The cross tubes under a bed trainer's drive unit end close to the patient's legs, and their cut ends must be covered. The tube is 50 x 30 mm outside, with 2 mm corners.

In its underside, 14 mm from the end, sits a rivet nut with a head 13 mm across and 1.5 mm high. A 12 mm washer, 1.6 mm thick, lies between that head and the deck, so the deck is 3.1 mm below the tube. Beyond the tube's end there are 4 mm to a steel tab. The housing's lower edge has notches, 57 mm wide and reaching 18.5 mm above the tube's middle, that must slide over the covered tube when it is opened for service.

The cover must not work loose in a rental van, yet must come off once the unit is unscrewed from the deck. It is wiped with disinfectant. 9,600 a year.

The washer that is there anyway can lock the cap, so it needs no screw or glue. The cap is a PVC moulding, 46 mm long and 56 x 36 mm at its mouth, which passes the housing's notches. Its side walls are 2.6 mm thick and reach 3 mm out from the tube, which fits the 3.1 mm under it; the 3 mm floor fits the 4 mm beyond the tube's end.

The bore is 0.4 mm larger than the tube on every side at the mouth and narrows to the tube's size at its floor, so it slides on easily and ends tight. A channel 14.4 mm wide in the lower wall lets the rivet nut's head pass.

A 12.5 mm hole, 29 mm from the mouth, comes to lie under the nut. Once the washer is in it, the cap cannot slide off. The hole is drilled after moulding, so the mould needs no side action for it. The closed end is bevelled, since legs pass close by.

CAD program (FreeCAD, mm):

```python
"""End cap. The deck washer lies in its hole, and keeps it on. The tube runs along z, with its underside toward -Y."""

import math
import FreeCAD as App
import Part
from FreeCAD import Vector

DECK_SCREW_Y = 138
STABILISER = (50, 30, 1)  # width, height, wall
STABILISER_L = 304
CAP_L, CAP_WALL = 46, 3
CAP_CHANNEL, CAP_HOLE = (13.6, 1.65), 12.5  # for the rivet nut's head and the deck washer
CAP_HOLE_Z = DECK_SCREW_Y - (STABILISER_L / 2 + CAP_WALL - CAP_L)


def outline(corners, inset=0, z=0):
    """The closed wire through rounded corners."""
    arcs, edges = [], []
    for x, y, r, start in corners:
        angles = [math.radians(start + turn) for turn in (0, 45, 90)]
        points = [Vector(x + (r - inset) * math.cos(a), y + (r - inset) * math.sin(a), z) for a in angles]
        arcs.append(Part.Arc(*points))
    for arc, following in zip(arcs, arcs[1:] + arcs[:1]):
        edges.append(arc.toShape())
        edges.append(Part.LineSegment(arc.EndPoint, following.StartPoint).toShape())
    return Part.Wire(edges)


def oblong(length, width, r, at=(0, 0)):
    """Centre, radius and start angle of the arc at each corner."""
    return [(at[0] + x * (length / 2 - r), at[1] + y * (width / 2 - r), r, start)
            for x, y, start in ((-1, -1, 180), (1, -1, 270), (1, 1, 0), (-1, 1, 90))]


def drafted(corners, z0, z1, draft, inset=0):
    """A prism that narrows from z0 to z1."""
    narrowed = inset + abs(z1 - z0) * math.tan(math.radians(draft))
    return Part.makeLoft([outline(corners, inset, z0), outline(corners, narrowed, z1)], True, True)


def end_cap_outside():
    width, height, wall = STABILISER
    shape = oblong(width + 2 * CAP_WALL, height + 2 * CAP_WALL, 2 * wall + 2)
    return Part.makeLoft([outline(shape), outline(shape, 0.45, CAP_L - 2), outline(shape, 2, CAP_L)], True, True)


def end_cap_moulding():
    """Its mouth is on z = 0; the bore narrows until it touches the tube's end."""
    width, height, wall = STABILISER
    bore = oblong(width, height, 2 * wall)
    channel = oblong(CAP_CHANNEL[0] + 0.8, 2 * CAP_CHANNEL[1] + 0.8, 0.6, (0, -height / 2))
    cap = end_cap_outside()
    cap = cap.cut(Part.makeLoft([outline(bore, -0.4), outline(bore, 0, CAP_L - CAP_WALL)], True, True))
    return cap.cut(drafted(channel, 0, CAP_HOLE_Z + CAP_CHANNEL[0] / 2 + 0.5, 0.55))


CAP_DRILLING = (Vector(0, -STABILISER[1] / 2 - CAP_WALL, CAP_HOLE_Z), Vector(0, 1, 0), CAP_HOLE, 9)

at, along, d, depth = CAP_DRILLING
cap = end_cap_moulding().cut(Part.makeCylinder(d / 2, depth, at, along))

result = cap.removeSplitter()
Part.show(result)
```
